Three tuning screws dip into a microwave guide and are turned from above with a long screwdriver while the power is on. If one were screwed right out, it would leave an open hole. This part must prevent that. Heights are from the top of the threaded block that holds the screws, positions along it from the middle screw.

- Screws: at −43, 0 and +43 mm. Heads 24 mm across and 10 mm high, with a slot for the blade.
- Each head's underside may rise from 0 to 20 mm and no further. The screw's tip is then level with the guide's inner wall, and its thread still fills the block.
- Block: 32 mm wide, beginning at −60 mm, with M5 threads at ±21.5 mm, 12 mm deep.
- A sensor's foot begins at +74 mm; the cabinet roof is at 96 mm.
- The blade comes through 11 mm holes in the roof, out of the operator's sight.
- 30 machines a year.

A screw that can't leave its thread needs a ceiling over its head. One milled bar of aluminium 6061, 120 × 32 × 38 mm, covers all three.

From below, each head gets a room 26 mm across, which leaves 1 mm all round. The room is 30 mm deep: 20 mm of travel plus the 10 mm head. The head meets the ceiling just as the tip comes level with the guide's wall.

The ceiling is 8 mm thick and has an 8 mm hole over each screw. The blade fits through, but the 24 mm head does not. As the operator works blind from the roof, each hole opens to 12 mm at the top and leads the blade in.

Two M5 screws hold the bar from above, between the rooms, where 5.75 mm of wall remains beside their holes. Their heads are sunk 12 mm. That leaves 26 mm to clamp, so a 35 mm screw has 9 mm in the block's thread.

The model, in CadQuery:

```python
"""Stub guard. It stops each stub when its tip is flush with the guide's wall, with all twelve turns still in the block; funnels lead the screwdriver to the slots."""

import cadquery as cq

CLEAR = {3: 3.4, 4: 4.5, 5: 5.5, 6: 6.6, 8: 9}
COUNTERBORE = {3: 6.5, 4: 8, 5: 10, 6: 11, 8: 15}
TUNER_X = (95, 280)
TUNER = (32, 12)
STUB_X = (112, 155, 198)
STUB_DIP = 10
STUB_HEAD = (24, 10)
GUARD_ROOM, GUARD_TOP, GUARD_HOLE, GUARD_FUNNEL, GUARD_GRIP = (26, STUB_HEAD[1] + 2 * STUB_DIP), 8, 8, 2, 26

GUARD_SCREWS = [((a + b) / 2 - STUB_X[1], 0) for a, b in zip(STUB_X, STUB_X[1:])]

(d, deep), stubs = GUARD_ROOM, [(x - STUB_X[1], 0) for x in STUB_X]
high = deep + GUARD_TOP

result = (
    cq.Workplane("XY")
    .box(2 * (STUB_X[1] - TUNER_X[0]), TUNER[0], high, centered=(True, True, False))
    .pushPoints(stubs)
    .circle(d / 2)
    .cutBlind(deep)
    .faces(">Z")
    .workplane()
    .pushPoints(stubs)
    .hole(GUARD_HOLE)
    .faces(">Z")
    .edges("%CIRCLE")
    .chamfer(GUARD_FUNNEL)
    .faces(">Z")
    .workplane()
    .pushPoints(GUARD_SCREWS)
    .cboreHole(CLEAR[5], COUNTERBORE[5], high - GUARD_GRIP)
)
```
